A spraying drone's pump hangs from a level tube 18 mm in diameter, and this part is the upper half of the clamp that grips the tube. The lower half has M3 threads 14 mm either side of the tube's axis, and its flat top lies 0.5 mm below that axis. In a hard landing one clamp may carry nearly all of 60 N downward, and the pump shakes it whenever it runs. Two go on each aircraft, so 300 a year, splashed with fertiliser.

The cap must pinch the tube before its ears meet the other half, so its flats stop 0.5 mm above the axis. Together with the lower half this leaves a 1 mm gap for the screws to close, and threadlocker on their threads keeps the pump from shaking them loose.

It is milled from 7 mm 6061-T6 plate, the whole profile in one pass round, then drilled in a jig and anodised. A 4 mm arch goes over the tube. 60 N is a small load for it.

The ears are 8 mm thick. An M3 × 14 screw passes the ear and the gap and has 5 mm left for the thread below. Each ear joins the arch in a 3.2 mm radius, which suits the cutter and ends 11.2 mm from the axis. The screw head's inner edge is at 11.25 mm, so it still sits flat. Holes are 3.4 mm, with the ends 18 mm from the axis.

The part in FreeCAD (millimetres):

```python
"""Pump clamp cap. Drawn upside down: the tube's axis is z, and up on the aircraft is -y."""

import math
import FreeCAD as App
import Part
from FreeCAD import Vector

CLEAR = {3: 3.4, 4: 4.5, 5: 5.5}
CLAMP_T, CLAMP_RIM, CLAMP_SCREW_OUT, CLAMP_EAR, CLAMP_GAP, CLAMP_BLEND = 7, 4, 5, 8, 1, 3.2
LEG_D = 18
Y = Vector(0, 1, 0)


d = LEG_D
hole = CLEAR[3]

screw = d / 2 + CLAMP_SCREW_OUT
length = 2 * (screw + CLAMP_RIM)
width = 2 * CLAMP_EAR + CLAMP_GAP
base = Vector(0, 0, -CLAMP_T / 2)

ears = Part.makeBox(length, width, CLAMP_T, Vector(-length / 2, -width / 2, -CLAMP_T / 2))
ears = ears.makeFillet(1, [e for e in ears.Edges if e.BoundBox.ZLength > CLAMP_T - 0.01])
half = Part.makeCylinder(d / 2 + CLAMP_RIM, CLAMP_T, base).fuse(ears).removeSplitter()

# Blend the ears into the rim
blend = [
    e for e in half.Edges
    if e.BoundBox.ZLength > CLAMP_T - 0.01
    and abs(math.hypot(e.CenterOfMass.x, e.CenterOfMass.y) - d / 2 - CLAMP_RIM) < 0.01
    and abs(e.CenterOfMass.y) > CLAMP_EAR
]
half = half.makeFillet(CLAMP_BLEND, blend)

# Keep the -y side of the gap
half = half.common(Part.makeBox(length + 2, length, CLAMP_T + 2,
                                Vector(-length / 2 - 1, -CLAMP_GAP / 2 - length, -CLAMP_T / 2 - 1)))
half = half.cut(Part.makeCylinder(d / 2, CLAMP_T, base))

for x in (-screw, screw):
    half = half.cut(Part.makeCylinder(hole / 2, d, Vector(x, 0, 0), Y * -1))

result = half
Part.show(result)
```
